The head of a tilting machine table swings between two fixed lugs, on one of these at each side (1,200 a year). Distances run outward from the housing's side face.

- Housing: a 20 mm hole, 12 mm deep, with an M10 thread beyond it on the same axis. A 5 mm spring pin enters radially 6 mm below the face.
- A loose ring, bore 22 mm, fills 0 to 9.5 mm.
- The lug, bore 22 mm, fills 9.5 to 29.5 mm. The head turns in it by 90°.
- A clamp disc bears on the lug's outer face. Its tenon, 7.96 mm wide and 5 mm long, reaches inward.
- An M10 screw runs through everything along the axis and must be free to squeeze the lug.
- The part goes in from outside, through the lug, once the head is in place.
- It carries 1.5 kN radially and passes up to 56 Nm from disc to housing.

Fitting from outside decides the steps: the end pressed into the housing must pass the lug's 22 mm bore. It is 20.02 mm in diameter and 12 mm long, a light press fit. The journal is 21.97 mm, leaving 0.03 mm of play, and its shoulder stops on the housing's face. An undercut at the shoulder lets the pressed end be ground over its full length.

The journal is 29 mm long, so it ends 0.5 mm inside the lug's face and the disc clamps the lug, not the pivot. An 8 mm slot, 5 mm deep, takes the tenon with 0.5 mm left at its floor.

A 5 mm cross hole through one wall takes the pin, which carries 56 Nm / 10 mm = 5.6 kN. The 10.5 mm bore clears the screw and leaves a 4.8 mm wall at the seat. C45 is turned from bar, milled, ground and oiled.

The part in FreeCAD (millimetres):

```python
"""Pivot. z runs outward from the end in the housing; the housing's side face is at z = 12."""

import FreeCAD as App
import Part
from FreeCAD import Vector

TIGHT = 0.02  # light press fit
EDGE = 0.5  # broken edges
UNDERCUT_R = 0.5  # at ground shoulders
BASE_W = 215
HOUSING_W = 156
PIVOT_D = 22
PIVOT_PLAY = 0.03
PIVOT_BORE = 10.5
PIVOT_SEAT = 20
PIVOT_DEEP = 12
PIN_D = 5
TENON_W = 8
TENON_H = 5
PIVOT_X, PIN_X = HOUSING_W / 2 - PIVOT_DEEP, (HOUSING_W - PIVOT_DEEP) / 2
PIVOT_L = BASE_W / 2 - PIVOT_X - 0.5

PIVOT_END, PIVOT_JOURNAL = PIVOT_SEAT + TIGHT, PIVOT_D - PIVOT_PLAY
PIVOT = [
    (PIVOT_END / 2, PIVOT_DEEP),
    (PIVOT_JOURNAL / 2, PIVOT_DEEP),
    (PIVOT_JOURNAL / 2, PIVOT_L - EDGE),
    (PIVOT_JOURNAL / 2 - EDGE, PIVOT_L),
    (PIVOT_BORE / 2 + EDGE, PIVOT_L),
    (PIVOT_BORE / 2, PIVOT_L - EDGE),
    (PIVOT_BORE / 2, EDGE),
    (PIVOT_BORE / 2 + EDGE, 0),
    (PIVOT_END / 2 - EDGE, 0),
    (PIVOT_END / 2, EDGE),
    (PIVOT_END / 2, PIVOT_DEEP - 2 * UNDERCUT_R),
]

# Half section, closed by the arc of the undercut
points = [Vector(r, 0, z) for r, z in PIVOT]
undercut = Part.Arc(
    points[-1],
    Vector(PIVOT_END / 2 - UNDERCUT_R, 0, PIVOT_DEEP - UNDERCUT_R),
    points[0],
).toShape()
profile = Part.Wire(Part.makePolygon(points).Edges + [undercut])
pivot = Part.Face(profile).revolve(Vector(0, 0, 0), Vector(0, 0, 1), 360)

# Slot for the tenon, across the top
slot = Part.makeBox(PIVOT_D, TENON_W, TENON_H, Vector(-PIVOT_D / 2, -TENON_W / 2, PIVOT_L - TENON_H))

# Pin hole, through the +x wall only
pin_hole = Part.makeCylinder(PIN_D / 2, PIVOT_D, Vector(0, 0, PIN_X - PIVOT_X), Vector(1, 0, 0))

result = pivot.cut(slot).cut(pin_hole)
Part.show(result)
```
